A dial indicator's 8 mm stem sits in a slit steel holder. Design the piece that closes the holder on it, worked by finger and thumb.

Take the stem's axis and the shoulder under the holder's jaws as datums. The jaws are 9.97 mm across outside, 8 mm tall and slit 1 mm wide; the shoulder below is 10.6 mm across. You slip on from above with the indicator out, and must not fall below the jaws when slack. The indicator's case comes down to 11.5 mm above the shoulder.

The clamping screw is M3 x 0.5, 9.5 mm long under a 5 mm shank whose end face does the pressing; the first 1 mm under the shank is a plain neck. Fingers put about 0.2 N m on its knob. It is slackened and tightened whenever the indicator is taken out, with oily hands. Quantity: 2,000 a year.

A band all round closes the jaws evenly, where a screw point would mark the stem. The bore is 10.0 mm, 0.03 mm over the jaws and smaller than the 10.6 mm shoulder, so the slack collar rests there. It is 8 mm tall, like the jaws.

Two lugs, 10 mm wide over both, are parted by a 1 mm slit. The near one has a 3.2 mm clearance hole and the far one is tapped M3, so the screw draws them together. Its axis lies 7.4 mm out, which leaves 0.8 mm of metal between hole and bore. The lugs end at 10.2 mm, 0.3 mm beyond the 5 mm shank, but their 1 mm corner rounds begin at 9.2 mm, so the shank's face overhangs the flat by 0.7 mm there. About 9.9 of its 11.6 mm² still bear. Their roots have 3 mm fillets.

At 0.2 N m the screw pulls about 0.2 / (0.2 × 0.003) = 330 N. In the 1.2 by 8 mm band that is 35 MPa of plain tension; the bending on top of it is to be tested. Brass C360 mills quickly from flat bar; satin chrome keeps it clean.

The part in CadQuery (millimetres):

```python
"""Clamp collar. Z runs up the stem's axis from the collar's mid-height, 4 mm above the shoulder."""

import cadquery as cq

SLIT = 1
JAW_D = 10  # the collar stands on the shoulder under the jaws
CLAMP_D, CLAMP_H, LUG_W, LUG_END, CLAMP_SCREW_Y, CLAMP_THREAD = 12.4, 8, 10, 10.2, 7.4, 3

lug = cq.Workplane("XY").box(LUG_W, LUG_END, CLAMP_H, centered=(True, False, True))
slit = cq.Workplane("XY").box(SLIT, LUG_END, CLAMP_H, centered=(True, False, True))

screw = cq.Workplane("YZ").center(CLAMP_SCREW_Y, 0)
thread_hole = screw.circle(CLAMP_THREAD / 2).extrude(-LUG_W)
clearance_hole = screw.circle(CLAMP_THREAD / 2 + 0.1).extrude(LUG_W)

collar = (
    cq.Workplane("XY")
    .cylinder(CLAMP_H, CLAMP_D / 2)
    .union(lug)
    .edges("|Z and >Y")
    .fillet(1)
    .edges("|Z")
    .edges(cq.selectors.BoxSelector((-LUG_W, 1, -CLAMP_H), (LUG_W, JAW_D / 2, CLAMP_H)))
    .fillet(3)
    .faces(">Z")
    .workplane(origin=(0, 0, 0))
    .hole(JAW_D)
    .cut(slit)
    .cut(thread_hole)
    .cut(clearance_hole)
)

result = collar
```
